Bearing housing for a pivot in a robot's linkage. Sizes are along the pin from the hub's middle.

- Two 32008 taper roller bearings, 40 × 68 × 19, sit back to back from 30 to 49 mm on each side.
- Two shaft seals, 50 × 72 × 8, sit from 51 to 59 mm.
- Two steel plates, 12 mm thick, carry the hub. Their inner faces are at 40 mm on each side, their rounded ends have a 56 mm radius, and their holes are cut to suit.
- The fork that takes the hub is 160 mm wide inside.
- Radial load is up to about 12 kN, and it reverses as the arm swings.
- The pivot is greased in service, in a dusty hall.
- 600 a year.

The plates are steel and must pass the load into the hub all round, so the hub is weldable S235, turned from tube. Welding pulls a bore out of round. The seats are therefore left with stock and bored afterwards.

The outside is 88 mm. That leaves 10 mm of wall round the bearings, 8 mm round the seals, and 12 mm of plate outside the hub. The length of 120 mm covers the seals and leaves 20 mm to the fork on each side, so the hub goes in with room to spare.

Between the bearings the bore narrows to 60 mm. Its two shoulders, 60 mm apart, back the outer rings, whose seats are 0.04 mm under size for a press fit.

An M6 port in the middle lets grease in between the bearings.

The part in build123d (millimetres):

```python
"""Hub."""

import math
from collections import namedtuple
from build123d import *

DOWEL_SLOT_TRAVEL = 1
HUB_Y, HUB_D, HUB_BORE = 60, 88, 60
TAPER, TAPER_Y, SEAL, SEAL_Y = (68, 19, 14.5), 30, (72, 8), 51  # bearing 32008 and seal 50 x 72 x 8
PRESS = 0.04  # the outer rings' seats are P7
UP, DOWN, FAR, NEAR, FRONT, REAR = (Vector(v) for v in ((0, 0, 1), (0, 0, -1), (0, 1, 0), (0, -1, 0), (1, 0, 0), (-1, 0, 0)))


def at(origin, z=UP, x=None):
    """A place with its z axis, and its x axis where that matters."""
    return Location(Plane(origin, x_dir=x, z_dir=z))


def wrapped(circles):
    """The face that a taut band makes round circles (x, y, radius), clockwise."""
    runs, edges = [], []
    for (x0, y0, r0), (x1, y1, r1) in zip(circles, circles[1:] + circles[:1]):
        span = Vector(x1 - x0, y1 - y0)
        out = span.normalized().rotate(Axis.Z, math.degrees(math.acos((r0 - r1) / span.length)))
        runs.append((Vector(x0, y0) + out * r0, Vector(x1, y1) + out * r1))
    for (start, end), (following, _) in zip(runs, runs[1:] + runs[:1]):
        edges.append(Edge.make_line(start, end))
        if (following - end).length > 1e-6:
            edges.append(Edge.make_tangent_arc(end, end - start, following))
    return Face(Wire(edges))


def peg(start, way, d, length, mode=Mode.ADD):
    add(Solid.make_cylinder(d / 2, length, Plane(start, z_dir=way)), mode=mode)


def spun(profile, place=Location()):
    """A profile of (diameter, z) turned about the z axis of a place."""
    return place * Solid.revolve(Face(Wire.make_polygon([(d / 2, 0, z) for d, z in profile])), 360, Axis.Z)


PITCH = {3: 0.5, 4: 0.7, 5: 0.8, 6: 1, 8: 1.25, 10: 1.5, 12: 1.75, 16: 2}
CLEARANCE = {3: 3.4, 4: 4.5, 5: 5.5, 6: 6.6, 8: 9, 10: 11, 12: 13.5, 16: 17.5}
COUNTERBORE = {5: (10, 6), 6: (11, 7), 8: (15, 10), 10: (18, 11), 12: (20, 13)}
LEAD_IN, REAMER_ROOM = 0.8, 0.6
Bore = namedtuple("Bore", "kind size at way depth through pitch left along", defaults=(None,))


def holes(kind, size, spots, way, depth, through=True, pitch=None, left=False):
    """kind: plain, reamed or seat (bored, with a lead-in) by diameter; clear, sunk, countersunk or tapped by thread."""
    return [Bore(kind, size, Vector(spot), way, depth, through, pitch or PITCH.get(size), left) for spot in spots]


def slot_outline(hole):
    return at(hole.at, hole.way, hole.along) * wrapped([(x * DOWEL_SLOT_TRAVEL, 0, hole.size / 2) for x in (-1, 1)])


def hole_profile(hole):
    size, end = hole.size, hole.depth + 0.5 * hole.through
    if hole.kind == "sunk":
        head, sink = COUNTERBORE[size]
        return [(head, 0), (head, sink), (CLEARANCE[size], sink), (CLEARANCE[size], end)]
    if hole.kind == "countersunk":
        return [(2.24 * size, 0), (CLEARANCE[size], (2.24 * size - CLEARANCE[size]) / 2), (CLEARANCE[size], end)]
    if hole.kind == "seat":
        return [(size + 2 * LEAD_IN, 0), (size, LEAD_IN), (size, end)]
    if hole.kind == "tapped" and not hole.through:
        return [(size, 0), (size, end), (size - hole.pitch, end), (size - hole.pitch, end + 3 * hole.pitch)]
    if hole.kind == "reamed" and not hole.through:
        return [(size, 0), (size, end + REAMER_ROOM), (0.2, end + REAMER_ROOM + 0.3 * (size - 0.2))]
    d = CLEARANCE[size] if hole.kind == "clear" else size
    return [(d, 0), (d, end)]


def cut_holes(table):
    for h in table:
        if h.kind == "slot":
            extrude(slot_outline(h), amount=h.depth, dir=h.way, mode=Mode.SUBTRACT)
    for kind in dict.fromkeys((h.kind, h.size) for h in table if h.kind != "slot"):
        tools = [(hole_profile(h), at(h.at, h.way)) for h in table if (h.kind, h.size) == kind]
        add([spun([(0, 0), *profile, (0, profile[-1][1])], place) for profile, place in tools], mode=Mode.SUBTRACT)


def hub_ends(centre, half):
    """Each way out of a hub of this half length, with the point from which a full-length hub's seats would be measured."""
    return [(way, centre - way * (HUB_Y - half)) for way in (FAR, NEAR)]


def hub_seats(centre, half=HUB_Y):
    """From each end: the seal's bore, then the bearing's, down to the shoulder."""
    return [h for out, zero in hub_ends(centre, half)[::-1]
            for h in holes("seat", SEAL[0], [zero + out * HUB_Y], -out, HUB_Y - SEAL_Y, False) + holes("seat", TAPER[0] - PRESS, [zero + out * SEAL_Y], -out, SEAL_Y - TAPER_Y, False)]


HUB_SEATS = hub_seats(Vector())
HUB_PORT = holes("tapped", 6, [UP * HUB_D / 2], DOWN, (HUB_D - HUB_BORE) / 2)  # grease goes in between the bearings, and the old leaves under the seals' lips

with BuildPart() as hub:
    peg((0, -HUB_Y, 0), FAR, HUB_D, 2 * HUB_Y)
    chamfer(hub.edges().filter_by(GeomType.CIRCLE), 1)
    peg((0, -HUB_Y, 0), FAR, HUB_BORE, 2 * HUB_Y, Mode.SUBTRACT)
    cut_holes(HUB_SEATS + HUB_PORT)

result = hub.part
```
